To lock a CNC rotary table, an air piston pinches this disc against a fixed face. The disc turns with the spindle.
- Torque: 800 N m, held with 24.5 kN of piston force at a friction of 0.15.
- Friction faces: two flat rings, 236 to 260 mm across, one on the housing above and one on the piston below.
- Gaps when released: 0.15 mm above, 0.4 mm below. The spindle cannot move axially, so the disc itself must give by 0.15 mm each time.
- Spindle: the disc is clamped between two flat faces, 120 mm across, by sixteen M8 screws on a 99 mm circle, round an 85 mm pilot.
- Room: return springs and guide pins stand outside a 264 mm circle.
- Environment: dry, but oil may weep from a shaft seal just above, beside the 120 mm shaft. It must not collect and spread to the friction faces.
- Needed: 60 a year.

Stiff round its axis, soft along it: a thin flat disc does both. Spring steel strip comes hard and flat-ground, and laser cutting needs no die for 60 a year.

Two faces at a mean radius of 124 mm hold 2 x 0.15 x 24,500 x 0.124 = 911 N m. The 260 mm outside covers the friction rings and stays 2 mm clear of springs and pins.

From clamp to friction ring the disc is free over (236 - 120)/2 = 58 mm. Treated as a strip held at both ends, 1.5 mm thick and bent 0.15 mm, it is stressed to about 3 x 210,000 x 1.5 x 0.15/58² = 42 MPa. Bending force grows with the cube of thickness, so a thick disc would waste piston force.

Twelve 24 mm holes on a 160 mm circle let weeping oil drop through, 26 mm short of the friction ring.

The model, in CadQuery:

```python
"""Brake disc."""

from math import cos, radians, sin
import cadquery as cq


def ring(circle, count, start=0):
    """Places on a bolt circle."""
    return [polar(circle / 2, start + 360 * k / count) for k in range(count)]


def polar(r, angle):
    return r * cos(radians(angle)), r * sin(radians(angle))


CLEAR = {3: 3.4, 5: 5.8, 6: 6.6, 8: 9, 10: 11, 16: 17.5}
DISC_D = 260
DISC_T = 1.5
DISC_SCREWS = ring(99, 16)
PILOT_D = 85
DISC_DRAINS = 24, ring(160, 12)  # a weep from the tail seal drops through, short of the land

disc = (
    cq.Workplane("XY")
    .circle(DISC_D / 2)
    .extrude(DISC_T)
    .faces(">Z")
    .workplane(origin=(0, 0, DISC_T))
    .hole(PILOT_D + 0.5)
    .pushPoints(DISC_SCREWS)
    .hole(CLEAR[8])
    .pushPoints(DISC_DRAINS[1])
    .hole(DISC_DRAINS[0])
)

result = disc
```
